A servo motor's encoder sits in a round room at its rear end. This part closes the room and comes off whenever the encoder is changed. Datum: the room's rim face, z outward.

- The rim is 139 mm outside and 125 mm inside. Four blind M4 holes, tapped 11 mm deep, lie on a 116 mm circle at 45°.
- A flat rubber gasket, 1 mm thick, 136 mm outside and 126 mm inside, has a 12 mm pad round each screw. It must be squeezed by a fifth, however hard the screws are tightened.
- The encoder's screw head, 7 mm across, turns on the axis up to z = 3.5.
- The cover may reach z = 45.
- IP65, with coolant and oil splashes; no screw head may stand out.
- 4,000 a year.

The shape is a thin cup with screw bosses, needed in thousands, so it is pressure die cast in A380. The top is 3 mm thick, and the sides taper by 4° to leave the die.

The rim is 5 mm wide, because it carries both seal and stop. A rebate 0.8 mm deep takes the 1 mm gasket, and the 1 mm lip outside it lands on the metal rim. The squeeze is therefore 20% whatever the screw torque. Only the rim is machined.

The screws sit in 8 mm wells, on seats 7 mm above the rim. With a height of 15.5 mm, a 4 mm head lies 4.5 mm below the top. The bosses round the wells blend into the side wall and also press on the gasket's pads. Inside, 12.5 mm of height leaves 9 mm over the turning screw head.

The part in CadQuery (millimetres):

```python
"""Rear cover. A die-cast cup; its rim is z = 0, and is faced and rebated for the gasket."""

from math import hypot, radians, tan
import cadquery as cq

CAST_R = 3
COVER_D, COVER_L, COVER_TAPER, COVER_EDGE_R = 139, 15.5, 4, 2
COVER_CIRCLE, COVER_RIM_W, COVER_T, COVER_SEAT_Z, COVER_BOSS_D, COVER_WELL_D = 116, 5, 3, 7, 12, 8
REBATE_D = 137
REBATE_DEPTH = 0.8
COVER_SCREWS = [
    cq.Location((0, 0, 0), (0, 0, 1), angle) * cq.Location((COVER_CIRCLE / 2, 0, 0))
    for angle in (45, 135, 225, 315)
]
CLEAR = {3: 3.4, 4: 4.5, 5: 5.5}


def section(*points):
    """A half section through (radius, z) points, to be revolved about z."""
    return cq.Workplane("XZ").polyline(points).close()


def room_outline(d, boss_d):
    """The encoder's room, with the bosses of the cover screws blended into its wall."""
    return (
        cq.Sketch()
        .circle(d / 2)
        .push([screw * cq.Location((boss_d / 2, 0, 0)) for screw in COVER_SCREWS])
        .slot(boss_d, boss_d, mode="s")
        .reset()
        .clean()
        .vertices()
        .filter(lambda v: hypot(v.X, v.Y) > d / 2 - 0.01 and abs(v.Y) > boss_d)
        .fillet(2)
        .reset()
    )


r, lean = COVER_D / 2, tan(radians(COVER_TAPER))
room = (
    cq.Workplane("XY")
    .placeSketch(room_outline(COVER_D - 2 * COVER_RIM_W, COVER_BOSS_D))
    .extrude(COVER_L - COVER_T, taper=COVER_TAPER)
    .faces(">Z")
    .edges()
    .fillet(CAST_R / 2)
)
rebate = cq.Workplane("XY").circle(REBATE_D / 2).extrude(REBATE_DEPTH)
cover = (
    section((0, 0), (r, 0), (r - COVER_L * lean, COVER_L), (0, COVER_L))
    .revolve(360, (0, 0, 0), (0, 1, 0))
    .faces(">Z")
    .edges()
    .fillet(COVER_EDGE_R)
    .cut(room)
    .cut(rebate)
)

hole, well = CLEAR[4] / 2, COVER_WELL_D / 2
screw_hole = section(
    (0, -1), (hole + 0.4, -1), (hole, COVER_SEAT_Z), (well, COVER_SEAT_Z), (well + 0.6, COVER_L), (0, COVER_L)
).revolve(360, (0, 0, 0), (0, 1, 0))
for screw in COVER_SCREWS:
    cover = cover.cut(cq.Workplane(obj=screw_hole.val().moved(screw)))

result = cover
```
